A lithium pouch cell, 41.5 long, 8 thick and 25 high, stands upright in the nose of a toy robot and needs a holder that also presses down the loudspeaker under it. The last 4.5 mm of its length, at the +x end, is a protection board only 3.6 thick. In mm from the top of the loudspeaker's magnet, at the cell's middle, y rearward: two bosses of 4.2 stand at (±25.4, -1.5) and reach 1 mm above zero. A circuit board stands at y -6.3, another lies overhead at z 31.8, and the gear case behind starts at y 9.5 with its roof at z 5.5. A screw head of the case, 3.8 across, stands ahead of it at (21.4, 7.2) and reaches z 0.65. Above the case, from x 5 to 22, a third board starts at y 11 with its underside at z 10.2. Ribs of the shell, 1.2 thick at x ±23, reach rearward to y -5, from below up to z 3.5 and from above down to z 22.5. Two posts of the shell, 7.1 across at z 0, stand at (±29.5, 4.5) and reach z 26. The cell may swell by a tenth of its thickness, must meet no sharp edge, and is lifted out for replacement. The robot falls 0.9 m, which by estimate throws 200 to 370 N on the holder. Build 60,000 a year.

A pouch cell can't be clamped, so it stands loose in a smooth well between soft pads. The well is moulded in ABS. Its walls are drafted inside and out, from 1.5 mm at the foot to about 1 mm at the rim, and it leaves at least 0.4 mm a side for swelling. It is 26.5 mm high, so the cell on its pad sticks out and can be gripped. The rim is chamfered. At the -x end the well's outer corners have a radius of 3 mm at the foot. With 2.5 mm the front one would clear a rib of the shell by only 0.05 mm, less than the 0.1 mm of play round the bosses, and could rub; 3 mm leaves 0.25 mm. The inner radius stays at 1 mm to clear the cell, so the wall at these corners is 1.3 mm thick at the foot and 0.87 mm at the rim.

The floor, 1.2 mm thick, lies on the loudspeaker's magnet. Two ears, 3.2 mm thick, take the screws, and recesses 1 mm deep under them fit over the bosses.

Both fixings lie on one line just ahead of the middle, so in a fall the tall cell would tip the holder backward onto the loudspeaker. Two braces on the rear wall prevent that. They rise to 19 mm, and their toes reach 2.5 mm over the gear case with a gap of 0.2 mm, so they land on it at once but don't lift the holder in normal use. The fall is still to be tested.

CAD program (CadQuery, mm):

```python
"""Cell cradle. A smooth-walled well that shields the pouch. Its floor, at z = 0, bears on the loudspeaker's magnet."""

import math
import cadquery as cq

WIDTH = 81
DRAFT = 0.6
LEAD_IN = 0.4
BOSS_D = 4.4
CLEAR_D = 2.3
RIB_T = 1.2
AXLE_Y = -2
WHEEL_D = 30
AXLE_Z = WHEEL_D / 2
CASE_Y = 18.5
COVER_H = 8.5
SPIGOT = 1  # how deep a boss of the shell enters the ear that it locates
SPEAKER_H = 4.5
SPEAKER_Z = 13.5
CELL = (41.5, 8, 25)
CELL_Y = -30
CELL_PLAY = (0.6, 0.4)
CRADLE_Z, CRADLE_H, CRADLE_WALL, CRADLE_FLOOR = SPEAKER_Z + SPEAKER_H, 26.5, 1.5, 1.2
CRADLE_SCREWS = [(-25.4, -31.5), (25.4, -31.5)]
CRADLE_EAR_T = 3.2
BRACE_X, BRACE_H, BRACE_TOE, BRACE_GAP = 15.7, 20, 2.5, 0.2  # two braces on the cradle's back; their toes reach over the drive cover
SIDES = (1, -1)  # the robot's left and right


def lean(height, draft=DRAFT):
    return abs(height) * math.tan(math.radians(draft))


def tapered(outline, z0, z1, grow=0, draft=1):
    """A solid on outline(grow) at z0 that narrows toward z1."""
    return cq.Workplane(obj=cq.Solid.makeLoft([outline(grow, z0), outline(grow - lean(z1 - z0, draft), z1)], True))


def cradle_outline(grow, z):
    """The cell's room from above, round at the end where its thin protection board lies."""
    long, deep = (size + 2 * (play + grow) for size, play in zip(CELL, CELL_PLAY))
    outline = cq.Workplane("XY", origin=(0, 0, z)).rect(long, deep).val()
    outline = outline.fillet2D(max(1 + grow, 2 * grow), [v for v in outline.Vertices() if v.X < 0])  # rounder outside, to clear a rib of the shell
    return outline.fillet2D(deep / 2 - 0.3, [v for v in outline.Vertices() if v.X > 0])


def brace_underside():
    """A brace's lower edge as (y, z): from the foot of the cradle's rear wall up to the heel, and along the toe."""
    cover, roof = AXLE_Y - CASE_Y - CELL_Y, AXLE_Z + COVER_H - CRADLE_Z
    return [(CELL[1] / 2 + CELL_PLAY[1] + CRADLE_WALL, 0), (cover - LEAD_IN, roof + BRACE_GAP), (cover + BRACE_TOE, roof + BRACE_GAP)]


def cradle_braces():
    """In a fall their toes land on the drive cover, so that the cell can't tip aft over its two screws and crush the loudspeaker."""
    (wall, _), _, (tip, toe) = underside = brace_underside()
    root = wall - CRADLE_WALL / 2
    wedge = (
        cq.Workplane("YZ")
        .polyline([(root, 0), *underside, (tip - lean(RIB_T), toe + RIB_T), (root, BRACE_H)])
        .close()
        .extrude(WIDTH / 2, both=True)
    )
    more = 2 * lean(BRACE_H)
    ribs = (
        cq.Workplane("XY")
        .pushPoints([(s * BRACE_X, (tip + 1) / 2) for s in SIDES])
        .rect(RIB_T + more, tip + 1 + more)
        .extrude(BRACE_H, taper=DRAFT)
    )
    return wedge.intersect(ribs)


(left, y), (right, _) = ears = [(x, y - CELL_Y) for x, y in CRADLE_SCREWS]
cradle = (
    cq.Workplane("XY")
    .center(0, y)
    .slot2D(right - left + BOSS_D + 2, BOSS_D + 2)
    .extrude(CRADLE_EAR_T, taper=DRAFT)
    .union(tapered(cradle_outline, 0, CRADLE_H, CRADLE_WALL, DRAFT))
    .union(cradle_braces())
    .cut(tapered(cradle_outline, CRADLE_H, CRADLE_FLOOR, lean(CRADLE_H - CRADLE_FLOOR), DRAFT))
)
rim = cradle.faces(">Z").val().innerWires()[0]
cradle = cradle.newObject(rim.Edges()).chamfer(LEAD_IN)
cradle = (
    cradle
    .cut(cq.Workplane("XY").pushPoints(ears).circle(CLEAR_D / 2).extrude(CRADLE_EAR_T))
    .cut(cq.Workplane("XY").pushPoints(ears).circle(BOSS_D / 2).extrude(SPIGOT))  # the shell's bosses locate here
)

result = cradle
```
